- Front landing leg of a toy quadcopter. It hangs straight down under a rotor pod.
- The pod's underside is 30 mm above level ground, and the leg's foot must just reach the ground.
- At the top it fits over a hollow oval lug, 8.8 x 5.2 mm, that stands 2 mm down from the pod, and is glued there.
- The pod is 18 mm across, and the leg's root should stay within it.
- Worst landing: the whole aircraft on one foot, 1.4 N, taken sideways as well as upward.
- Every gram here sits far out on a folding arm. 400,000 a year.

A hollow, tapering oval gives stiffness for little mass. The root is 11 x 7.4 mm and the foot 6.2 x 3.8 mm, over a length of 30 mm.

It is ABS, cored from the root, with a wall of about 1 mm. The core's first 2.2 mm are almost straight and measure 9 x 5.4 mm, so the same core also forms the socket: 0.1 mm a side over the lug at the mouth, about half that at its end, and a little deeper than the lug is long.

With 1.4 N sideways at the foot, the root sees 1.4 x 30 = 42 N mm. Across its weaker direction that is about 1 MPa, so the wall is set by moulding and knocks.

The core stops 1.6 mm above the ground. A shallow recess, 0.5 mm deep, under the foot brings the end down to 1.1 mm, near the wall's thickness, so it doesn't sink. The foot's edge is rounded by 0.5 mm.

CAD program (build123d, mm):

```python
"""Leg."""

from functools import cache
from build123d import *

WALL = 1.0
CUT = Mode.SUBTRACT
LEG_ROOT = (5.5, 3.7)
LEG_TIP = (3.1, 1.9)
FRONT = dict(hinge=(22, -26), z=30, sweep=-23, fold=110, hand=1)


def oval(half_axes, z, by=0.0, turn=0):
    with BuildSketch(Plane.XY.offset(z)) as drawn:
        Ellipse(half_axes[0] - by, half_axes[1] - by, rotation=turn)
    return drawn.sketch.face()


def leg_section(z, t=0.0):
    return oval([a + (b - a) * -z / FRONT["z"] for a, b in zip(LEG_ROOT, LEG_TIP)], z, t)


@cache
def make_leg():
    length = FRONT["z"]
    with BuildPart() as leg:
        loft([leg_section(0), leg_section(-length)])
        fillet(leg.edges().sort_by(Axis.Z)[0], 0.5)
        loft([oval(LEG_ROOT, 0, WALL), oval(LEG_ROOT, -2.2, WALL + 0.05), leg_section(-6, WALL), leg_section(1.6 - length, WALL)], ruled=True, mode=CUT)
        extrude(leg_section(-length, WALL), 0.5, mode=CUT)
    return leg.part


result = make_leg()
```
